We need the piece that joins a drone's two landing legs under its belly; the 2 mm plastic floor can't take their bending. Datum: belly underside, midway between the legs; x sideways, z up.

The belly is flat to x = ±42, then rises to x = ±58.5 at z = 24, with corner radii of 8 and 20. It has four 3.4 mm holes at x ±16, 8 mm fore and aft, and two openings, x 23.5 to 56.5 and 31 mm fore and aft, closing in by 3° per side upward.

Each leg leans 36.5° and ends in a 28 mm shoulder centred at x ±51.2, z -4.9. Above it is a 22 mm spigot, 20 long, with two M4 threads in its end, 6 mm fore and aft of the axis.

Worst load: 137 N upward at each skid, x ±207. A plate passes below at z = -20. Rain and spray. 100 a year.

The leg shoulders lie 156 mm inside the skids, so each leg brings 137 N x 0.156 m = 21 N m. The two moments oppose each other, and the shortest way is straight across under the belly.

I make that path a box beam, 34 mm wide and 18 deep, which stays 2 mm above the plate. With a 4 mm floor, 2 mm sides and a 2 mm top it has about 1,200 mm³ at mid-span: 18 MPa. The corners at the bosses will see more, so I want a proof load there.

Each boss passes up through its opening and takes the spigot in a 22.2 mm bore, under a 4 mm end with two screw holes. Below the belly it is oval, 29 by 38 mm, with the extra length fore and aft. A 2 mm skin wraps the belly and chines for bonding, and four posts take screws from inside.

Leaning bores and a closed box suit sintered PA12. A 7 mm hole through the beam's sides lets the powder out. Paint seals the outside.

That hole also drains the box. With its centre at z = -8.5 it would start 2 mm above the floor, and about 3 ml of rain or spray would stay inside, where the paint doesn't reach. If it only touched the floor, the tolerance of sintering could leave a lip. So I put its centre at z = -11, where it cuts a groove 0.5 mm deep across the floor. That leaves 3.5 mm of floor under it, and the section stays at about 1,200 mm³.

The part in build123d (millimetres):

```python
"""Leg saddle. It lies under the belly and carries the legs' moment across."""

import math
from functools import cache
from build123d import *

CUT, COMMON = Mode.SUBTRACT, Mode.INTERSECT
UP = (Align.CENTER, Align.CENTER, Align.MIN)
ALONG_Y = Rot(-90, 0, 0)
SIDES = (1, -1)


def both(*points):
    """Each point on the right and on the left."""
    return [(side * x, *rest) for x, *rest in points for side in SIDES]


WALL = 2
HALF_W, BELLY_HALF_W, CHINE_Z, DECK_Z, ROOF_Z, ROOF_R = 60, 42, 24, 108, 177, 14
NOSE_Y = -174
NOSE_HALF_W = 39.5
CHIN_Z = 17
CHEEK = [(43, -157), (54, -149), (HALF_W, -136)]  # where the nose widens into the sides
TAIL_Y, TAIL_Z, TAIL_R, BELLY_Y = 168, 58, 12, (-152, 72)
SEAM = 0.3
DRAFT = 1
SHUT_OFF = 3
BOSS_D = 6.6
LEG_BOSS_D, LEG_OPENING_X, SADDLE_T, SADDLE_SCREWS = 29, (23.5, 56.5), 2, both((16, 8), (16, -8))
LEG_BOSS_L, BEAM_W, BEAM_H, BEAM_WALL, BEAM_FLOOR = 38, 34, 18, 2, 4  # below the belly each boss is oval, longer fore and aft, and runs into the box beam between the legs
PILOT = 2.3
CLEAR_M4 = 4.5
SKID_X, SKID_Z, LEG_LEAN = 207, -215.5, 36.5
SOCKET_Z, SOCKET_SEAT, SOCKET_SPIGOT_D, SOCKET_SCREW_Y, BOSS_FLOOR = (204, 282), 262, 22, 6, 4


def side_x(z):
    """The half width of the fuselage between its chine and its deck."""
    return HALF_W - (DECK_Z - z) * math.tan(math.radians(DRAFT))


LEGS = [Rot(0, 0, turn) * Pos(SKID_X, 0, SKID_Z) * Rot(0, -LEG_LEAN, 0) for turn in (0, 180)]


def rounds(places, d, z0, z1, mode=Mode.ADD):
    """A post, or a hole, from z0 to z1 at each place."""
    with Locations(*places), Locations((0, 0, min(z0, z1))):
        Cylinder(d / 2, abs(z1 - z0), align=UP, mode=mode)


def half_outline(points, radii):
    """A symmetric outline from its right half, with a radius at each corner."""
    with BuildSketch() as outline:
        Polygon(*points, *[(-x, y) for x, y in reversed(points)], align=None)
        for (x, y), r in zip(points, radii):
            if r:
                fillet([v for v in outline.vertices() if math.dist((abs(v.X), v.Y), (x, y)) < 1e-6], r)
    return outline.sketch


def around(width):
    return -width / 2, width / 2


@cache
def hull_plan(inset):
    right = [(NOSE_HALF_W, NOSE_Y + 2.5), *CHEEK, (HALF_W, TAIL_Y)]
    left = [(-x, y) for x, y in reversed(right)]
    with BuildSketch() as plan:
        with BuildLine():
            Polyline(*right, *left)
            ThreePointArc(left[-1], (0, NOSE_Y), right[0])
        make_face()
        for corner, r in zip(right, (4, 6, 10, 10, TAIL_R)):
            fillet([v for v in plan.vertices() if math.dist((abs(v.X), v.Y), corner) < 1e-6], r)
        if inset:
            offset(amount=-inset)
    return plan.sketch


@cache
def hull_section(inset):
    with BuildSketch() as section:
        add(half_outline([(BELLY_HALF_W, 0), (side_x(CHINE_Z), CHINE_Z), (HALF_W, DECK_Z), (HALF_W, ROOF_Z)], (8, 20, 0, ROOF_R)))
        if inset:
            offset(amount=-inset)
    return section.sketch


@cache
def hull(inset=0):
    """The fuselage as one solid; with an inset, the room inside it."""
    with BuildPart() as body:
        extrude(hull_plan(inset), amount=ROOF_Z, dir=(0, 0, 1))
        extrude(Plane.XZ * hull_section(inset), amount=200, both=True, mode=COMMON)
        with BuildSketch(Plane.YZ) as side:
            Polygon((BELLY_Y[0], 0), (BELLY_Y[1], 0), (TAIL_Y + 6, TAIL_Z), (TAIL_Y + 6, ROOF_Z + 6), (NOSE_Y + 18, ROOF_Z + 6), (NOSE_Y - 4, ROOF_Z - 3), (NOSE_Y - 4, CHIN_Z + 3), align=None)
            fillet(side.vertices().group_by(Axis.Y)[0], 25)
            if inset:
                offset(amount=-inset)
        extrude(amount=100, both=True, mode=COMMON)
    return body.part


def leg_openings(inset):
    with BuildPart() as openings:
        with BuildSketch(Plane.XY.offset(-1)):
            with Locations(*both((sum(LEG_OPENING_X) / 2, 0))):
                RectangleRounded(LEG_OPENING_X[1] - LEG_OPENING_X[0] - 2 * inset, LEG_BOSS_D + 2 - 2 * inset, 3)
        extrude(amount=CHINE_Z + 2, taper=SHUT_OFF)
    return openings.part


floor = BEAM_FLOOR - BEAM_H
with BuildPart() as piece:
    with BuildSketch(Plane.XZ):
        add(hull_section(-SADDLE_T))
        with Locations((0, CHINE_Z + ROOF_Z)):
            Rectangle(200, 2 * ROOF_Z - 2, mode=CUT)
    extrude(amount=LEG_BOSS_D / 2 + 5, both=True)
    extrude(Plane.XZ * half_outline([(26, -BEAM_H), (46, -12), (46, 0)], (10, 0, 0)), amount=BEAM_W / 2, both=True)  # box beam
    extrude(Plane.XZ * half_outline([(24, floor), (33, floor + 2.7), (24, -SADDLE_T)], (0, 0, 0)), amount=BEAM_W / 2 - BEAM_WALL, both=True, mode=CUT)
    rounds([Pos(0, 0, floor + 3) * ALONG_Y], 7, *around(BEAM_W), CUT)  # the powder leaves here, and so does water: it cuts 0.5 into the floor
    rounds(SADDLE_SCREWS, BOSS_D, -10, 0)
    with BuildSketch(*[leg * Pos(0, 0, SOCKET_SEAT) for leg in LEGS]):  # the cheeks of the bosses
        Ellipse(LEG_BOSS_D / 2, LEG_BOSS_L / 2)
    extrude(amount=SOCKET_Z[1] - SOCKET_SEAT)
    add(hull(WALL), mode=CUT)
    rounds(LEGS, LEG_BOSS_D, SOCKET_SEAT, SOCKET_Z[1] + BOSS_FLOOR)
    add(hull() - leg_openings(SEAM), mode=CUT)
    rounds(LEGS, LEG_BOSS_D, SOCKET_SEAT - 10, SOCKET_SEAT, CUT)
    rounds(LEGS, SOCKET_SPIGOT_D + 0.2, SOCKET_SEAT, SOCKET_Z[1], CUT)
    rounds([leg * Pos(0, side * SOCKET_SCREW_Y, 0) for leg in LEGS for side in SIDES], CLEAR_M4, SOCKET_Z[1], SOCKET_Z[1] + BOSS_FLOOR, CUT)
    rounds(SADDLE_SCREWS, PILOT, -9, 0, CUT)

result = piece.part
```
